We need an insulating, heat-conducting layer between four TO-247 power devices and an earthed aluminium plate. The devices' metal backs carry up to 340 V and give about 15 W each at worst. Each back is 15.9 x 21 mm and is pressed on with 180 N. With the datum at the plate's lower front corner (y along, z up, mm), the backs span z 1.5 to 22.5, centred at y 12.5, 40.5, 69 and 93; the first two are on the mains side. The plate is 105 long and flat from z 0 to a fin at z 27.5. Bare legs run down from the devices to a board at z -4.4, passing the plate's lower edge. Earthed M3 clamp screws pass through at y/z 26.5/12 and 81/15. Make 50,000 a year.

The layer must fill small gaps and still hold off mains voltage, so I choose ceramic-filled silicone, 3 W/mK and 0.5 mm thick, with an adhesive back for assembly. The clamps put 180 / (15.9 x 21) = 0.54 MPa on it and should squeeze it to about 0.42 mm. That gives 0.42 K/W, or 6 K at 15 W.

One piece serves all four devices. It runs the plate's full 105 mm and from z -2.5 to 27, just under the fin. The 2.5 mm that hangs below the plate screens its lower edge from the live legs.

Two 3.4 mm holes pass the clamp screws. From a mains device's edge to the hole's edge there are 14 - 7.95 - 1.7 = 4.3 mm of surface. Corners have a 1 mm radius, and a steel-rule die cuts the sheet.

The model, in FreeCAD:

```python
"""Thermal pad, laid flat: from the plate's lower front corner, x runs along the plate (the brief's y) and y up it (the brief's z); z is the thickness, away from the plate."""

import FreeCAD as App
import Part
from FreeCAD import Vector

M3_CLEAR = 3.4
SPREADER_Y = 81
SPREADER_Z = 14
SPREADER_L = 105
PAD_T = 0.5
PAD_Z = (-2.5, 27)
CLAMP_SCREWS = [(162, 29), (107.5, 26)]


def on_spreader(places):
    """Places given as y, z in the whole product, measured from the plate's lower front corner."""
    return [(y - SPREADER_Y, z - SPREADER_Z) for y, z in places]


pad = Part.makeBox(SPREADER_L, PAD_Z[1] - PAD_Z[0], PAD_T, Vector(0, PAD_Z[0], 0))
upright = [e for e in pad.Edges if e.BoundBox.ZLength > PAD_T / 2]
pad = pad.makeFillet(1, upright)

holes = [
    Part.makeCylinder(M3_CLEAR / 2, PAD_T + 2, Vector(x, y, -1))
    for x, y in on_spreader(CLAMP_SCREWS)
]
result = pad.cut(holes)
Part.show(result)
```
